- Last gear of a servo: turns a splined brass shaft with 1.89 N m at stall, either way.
- Datum: underside of the lower bearing, z = 0, on the output axis.
- Lower bearing 6 x 10 x 3: inner ring fixed on a post, outer ring free to turn. Rings part at 7.4 mm.
- Upper bearing 7 x 11 x 3, underside at z = 7.05, already in the cover when it slides on.
- Driving pinion: 10 teeth, module 0.5, 20 degrees, shift +0.5, z = 0.3 to 4.4, centre distance 11 mm; ratio 3.4.
- On the pinion's axis a 14.4 mm wheel turns from z = 4.4 to 6.8.
- The case wall leaves a radius of 8.9 mm; a fixed skirt hangs down to z = 4.25.
- Shaft: 25 spline teeth topped to 5.7 mm, entering from above.
- Greased; 50,000 a year.

Tooth force at stall is 1.89 / 0.0085 = 222 N, so this gear is 16MnCr5, case-hardened, with a 3.8 mm face. Thirty-four teeth shifted by -0.5 suit the 11 mm centres and come to 17.5 mm over the tips, inside the wall.

To carry that force close to where it acts, the lower bearing sits inside the gear, in a recess 2.7 mm deep. The seat is 0.012 mm tight because the outer ring turns, and a 0.2 mm relief clears the inner ring.

The hub passes the neighbouring wheel, which leaves it a radius of 3.8 mm. A 7.3 mm shoulder keeps 0.15 mm of that free and would also catch the upper bearing if it slipped from the cover. Above it the journal is ground to 6.985 mm, so the bearing slides on without force through its balls.

The shaft's hole is broached with 25 teeth, only slightly tight, since the hub wall round it is about 0.6 mm.

The part in build123d (millimetres):

```python
"""Output gear. Its underside, with the lower bearing's recess, is at z = 0, 0.3 above the brief's datum; its hub is the top bearing's journal and shoulder.

Heights named _Z are the servo's, in which the brief's datum lies at 30.4.
"""

import math
from collections import namedtuple
from build123d import *

LEAD_IN = 0.3
Bearing = namedtuple("Bearing", "bore d width split")
MR106 = Bearing(6, 10, 3, 7.4)
MR117 = Bearing(7, 11, 3, 8.4)
SEAT_PRESS = 0.012
LOW_BEARING_Z = 30.4
TOP_BEARING_Z = 37.45
RELIEF_D = 8.4
RELIEF_H = 0.2
END_FLOAT = 0.15                      # of the output gear under the cover's skirt, so that the case screws don't load the balls
Gear = namedtuple("Gear", "module teeth shift topped", defaults=[0])
PRESSURE_ANGLE = 20
OUTPUT = Gear(0.5, 34, -0.5)
SPLINE_TEETH, SPLINE_D, SPLINE_ROOT = 25, 5.9, 5.3      # standard 25T servo spline
SPLINE_CREST, SPLINE_BORE = 0.3, 5.4  # the share of the pitch that a crest takes; the hole that is broached for it
BACKLASH = 0.05                       # modules, off each gear
GEAR_EDGE = 0.2
Fit = namedtuple("Fit", "tips flank")
IN_HUB = Fit(0.012, 0.004)            # the brass shaft in the output gear's thin hub
OUTPUT_Z = 30.7
OUTPUT_T, OUTPUT_H, OUTPUT_RECESS = 3.8, TOP_BEARING_Z + MR117.width - OUTPUT_Z, LOW_BEARING_Z + MR106.width - OUTPUT_Z
JOURNAL_D = MR117.bore - 0.015        # the hub, ground; the shaft swells it by 0.005
HUB_SHOULDER_D, HUB_SHOULDER_H = 7.3, TOP_BEARING_Z - END_FLOAT - OUTPUT_Z     # keeps the top bearing up, off the 14.4 mm wheel on the pinion's axis
SHAFT_SEAT_D = 5.7
ON_BASE = (Align.CENTER, Align.CENTER, Align.MIN)
UNDER = (Align.CENTER, Align.CENTER, Align.MAX)


def polar(r, degrees):
    return r * math.cos(math.radians(degrees)), r * math.sin(math.radians(degrees))


def tip_d(gear):
    return gear.module * (gear.teeth + 2 + 2 * (gear.shift - gear.topped))


def root_d(gear):
    return gear.module * (gear.teeth - 2.5 + 2 * gear.shift)


def base_d(gear):
    return gear.module * gear.teeth * math.cos(math.radians(PRESSURE_ANGLE))


def half_tooth(gear, r):
    """Half the angle that a tooth takes up at radius r."""
    pressure, here = math.radians(PRESSURE_ANGLE), math.acos(min(base_d(gear) / 2 / r, 1))
    at_pitch = (math.pi / 2 + 2 * gear.shift * math.tan(pressure) - BACKLASH) / gear.teeth
    return math.degrees(at_pitch + math.tan(pressure) - pressure - math.tan(here) + here)


def gear_outline(gear):
    root, tip, pitch = root_d(gear) / 2, tip_d(gear) / 2, 360 / gear.teeth
    round_root = root + gear.module / 4
    foot = max(round_root, base_d(gear) / 2)
    flank = (foot, 0.6 * foot + 0.4 * tip, tip)
    edges = []
    for k in range(gear.teeth):
        point = lambda r, side: polar(r, k * pitch + side * half_tooth(gear, r))
        for side in (-1, 1):
            edges.append(Edge.make_three_point_arc(*(point(r, side) for r in flank)))
            if foot > round_root:
                edges.append(Edge.make_line(point(round_root, side), point(foot, side)))
        edges.append(Edge.make_three_point_arc(point(tip, -1), polar(tip, k * pitch), point(tip, 1)))
        edges.append(Edge.make_three_point_arc(point(round_root, 1), polar(root, (k + 0.5) * pitch),
                                               polar(round_root, (k + 1) * pitch - half_tooth(gear, round_root))))
    return Face(Wire(edges))


def toothed(teeth, flank):
    """Corners of a ring of teeth; flank: radius and half angle, from root to tip."""
    tooth = [(r, -a) for r, a in flank] + flank[::-1]
    return [polar(r, k * 360 / teeth + a) for k in range(teeth) for r, a in tooth]


def spline_outline(inside, outside, play=0.0):
    """The V teeth of the spline between two diameters, with play on each flank."""
    share = lambda d: 0.88 - (0.88 - SPLINE_CREST) * (d - SPLINE_ROOT) / (SPLINE_D - SPLINE_ROOT)     # of the pitch that a tooth fills
    return toothed(SPLINE_TEETH, [(d / 2, share(d) * 180 / SPLINE_TEETH + math.degrees(2 * play / d)) for d in (inside, outside)])


def shaft_socket():
    """The broached hole in the output gear."""
    return spline_outline(SPLINE_BORE, SHAFT_SEAT_D - IN_HUB.tips, -IN_HUB.flank)


def mouth(d, size=LEAD_IN, way=1):
    """Cuts the lead-in of a hole of diameter d, which runs up (1) or down (-1) from each current location."""
    wide, narrow = d / 2 + size, d / 2
    Cone(*(wide, narrow)[::way], size, align=ON_BASE if way > 0 else UNDER, mode=Mode.SUBTRACT)


with BuildPart() as gear:
    extrude(gear_outline(OUTPUT), OUTPUT_T, dir=(0, 0, 1))
    Cylinder(HUB_SHOULDER_D / 2, HUB_SHOULDER_H, align=ON_BASE)
    Cylinder(JOURNAL_D / 2, OUTPUT_H, align=ON_BASE)
    chamfer(gear.edges().group_by(Axis.Z)[-1], LEAD_IN)
    Cylinder((MR106.d - SEAT_PRESS) / 2, OUTPUT_RECESS, align=ON_BASE, mode=Mode.SUBTRACT)
    mouth(MR106.d - SEAT_PRESS)
    Cylinder(RELIEF_D / 2, OUTPUT_RECESS + RELIEF_H, align=ON_BASE, mode=Mode.SUBTRACT)
    with BuildSketch():
        Polygon(*shaft_socket(), align=None)
    extrude(amount=OUTPUT_H, mode=Mode.SUBTRACT)
    with Locations((0, 0, OUTPUT_H)):
        mouth(SPLINE_BORE, GEAR_EDGE / 2, -1)

result = gear.part
```
